Fan housing of a robot vacuum. Millimetres; x right and y ahead of the fan's axis, z from the floor.
- Motor from below, face at z 47.5: 10 mm boss, M2.5 holes at y ±8; heads 2.1 high.
- Impeller 54 across, back plate at z 52.8, hub down to 50.5, rim's top at 62.2; 12,000 rpm, anticlockwise seen from above.
- A flat lid, cut to your outline, closes it at z 64.
- The air must leave through slots in the robot's right wall, y −90.5 to −61.5, z 52 to 64. That wall's inside has a radius of 172 about (0, −2). Keep the exhaust away from the electronics.
- Obstacles: bin behind y −67.5 as far as x 88, and behind y −72 from there to x 95; wheel hood ahead of y −49.5 beyond x 100; 7 mm post at (108, −82); mounting posts at (36, 35), (50, −63), (−38, −38); circuit board ahead of y 43; roller housing below z 47.5.
- 60,000 a year.

The exhaust has to pass between bin and wheel hood, so scroll and duct are one open tray in ABS. The lid closes both, and there is no joint between them that could blow dust into the electronics.

The spiral's radius grows from about 30 mm at the tongue to 38.5 mm, which leaves roughly 2.4 mm beside the impeller at the narrowest place. The duct starts 13.5 mm wide and 12 mm high, and slopes back by 15 degrees to fit the gap. Past the bin's corner it flares to about 34 mm, so the air slows down before the slots. Its end follows a radius of 170.7 mm, just short of the wall, so the fan can shake without knocking on it; a little air leaks through that gap.

Floor and walls are 2 mm. Under the impeller the floor is sunk by 2.5 mm, so the motor's screw heads end 1.2 mm below the back plate. Six screw bosses stand outside the air's path.

The model, in build123d:

```python
"""Volute."""

from math import cos, radians, sin, tan
from build123d import *

WALL = 2
DRAFT = 0.6
PILOT = 2.3
SMALL_BOSS = 5
SMALL_PILOT = 1.75
MOTOR_BOSS = 10
MOTOR_HOLES = 8
FAN_Y = 2
FAN_MOTOR_Z = 47.5
VOLUTE_Z = 50
VOLUTE_TOP = 64
VOLUTE_R = 31
VOLUTE_STEP = 2.5
FAN_LUGS = (205, 314, 425)  # degrees along the spiral
FAN_TURN = 165  # the exhaust duct runs between the right wheel and the bin
EXHAUST, FLARE, FLARE_RUN, EXHAUST_R = (25, 38.5), (17, 52), (125, 170), 170.7  # off the fan's axis: the duct's walls, and those of its mouth
EXHAUST_LUGS = [(-80, 21.2), (-150, 16.7), (-150, 50)]


def poly(points, r=0):
    with BuildSketch() as s:
        Polygon(*points, align=None)
        if r:
            fillet(s.vertices(), r)
    return s.sketch


def discs(d, places=((0, 0),)):
    with BuildSketch() as s:
        with Locations(*places):
            Circle(d / 2)
    return s.sketch


def prism(sketch, z0, z1, draft=DRAFT, on=Plane.XY):
    """The sketch extruded from z0 to z1. Its walls lean in toward z1 by the draft, or out if that is negative."""
    solids = []
    for face in sketch.faces():
        solid = Solid.extrude(Pos(0, 0, z0) * face, (0, 0, z1 - z0))
        if draft:
            walls = [f for f in solid.faces() if abs(f.normal_at().Z) < 0.5]
            solid = solid.draft(walls, Plane((0, 0, z0), z_dir=(0, 0, z1 - z0)), draft)
        solids.append(on.location * solid)
    return Part(solids)


def pad(sketch, z0, z1, draft=DRAFT, on=Plane.XY):
    add(prism(sketch, z0, z1, draft, on))


def pocket(sketch, z0, z1, draft=DRAFT, on=Plane.XY):
    add(prism(sketch, z0, z1, draft, on), mode=Mode.SUBTRACT)


def turned(section):
    """A section in (radius, z), or its corners, revolved about z."""
    with BuildPart() as p:
        revolve(Plane.XZ * (poly(section) if isinstance(section, list) else section), Axis.Z)
    return p.part


def stamp(solid, places, mode=Mode.ADD):
    with Locations(*places):
        add(solid, mode=mode)


def lean(height):
    return abs(height) * tan(radians(DRAFT))


def pilots(places, mouth, bottom, d=PILOT, drafted=True):
    """Blind pilot holes with a lead-in; d holds 4 below the mouth."""
    step, r = 0.4 if bottom > mouth else -0.4, lambda depth: d / 2 + drafted * (lean(4) - lean(depth))
    stamp(turned([(0, mouth), (d / 2 + 0.4, mouth), (r(0.4), mouth + step), (r(bottom - mouth), bottom), (0, bottom)]), places, Mode.SUBTRACT)


def spots(place, points):
    return [tuple((place * Pos(*p)).position)[:2] for p in points]


SCREW_HOLES = [(0, MOTOR_HOLES), (0, -MOTOR_HOLES)]


def motor_seat(z0, z1, turn=Location()):
    """Holes for the boss and the screws of the motor's face."""
    pocket(discs(MOTOR_BOSS + 0.1) + discs(2.8, spots(turn, SCREW_HOLES)), z0, z1, 0)


SPIRAL = Rot(0, 0, FAN_TURN)


def spiral(angle, more=0):
    r = VOLUTE_R + VOLUTE_STEP * (angle - 180) / 90 + more
    return r * cos(radians(angle)), r * sin(radians(angle))


FAN_SCREWS = spots(SPIRAL, [spiral(a, 3.8) for a in FAN_LUGS] + EXHAUST_LUGS)


def volute_plan(wall=0):
    """The spiral room with its exhaust duct, which flares toward the grille; or the outside of its wall."""
    (near, far), (start, end) = (EXHAUST[0] - wall, EXHAUST[1] + wall), FLARE_RUN
    with BuildSketch() as s:
        with BuildLine():
            tongue = 128 if not wall else 138
            ThreePointArc(*(spiral(a, wall) for a in (tongue, 200, 270)))
            ThreePointArc(*(spiral(a, wall) for a in (270, 315, 360)))
            ThreePointArc(*(spiral(a, wall) for a in (360, 405, 450)))
            tip = spiral(tongue, wall)
            Polyline((0, far), (-start, far), (-end, FLARE[1] + wall), (-end - 5, FLARE[0] - wall), (-end, FLARE[0] - wall), (-start, near), (tip[0], near), tip)
        make_face()
    return SPIRAL * s.sketch


def within_wall(less=0):
    return discs(2 * (EXHAUST_R - less), [(0, -FAN_Y)])


floor = VOLUTE_Z + WALL
with BuildPart() as p:
    pad(volute_plan(WALL) & within_wall(), VOLUTE_TOP, VOLUTE_Z)
    pad(discs(SMALL_BOSS + 0.4, FAN_SCREWS), VOLUTE_TOP, VOLUTE_Z)
    pad(discs(28), VOLUTE_Z, FAN_MOTOR_Z)
    pocket(volute_plan(), VOLUTE_TOP, floor)
    pocket(discs(24), floor, FAN_MOTOR_Z + WALL)
    pilots(FAN_SCREWS, VOLUTE_TOP, floor, SMALL_PILOT)
    motor_seat(FAN_MOTOR_Z, floor)

result = p.part
```
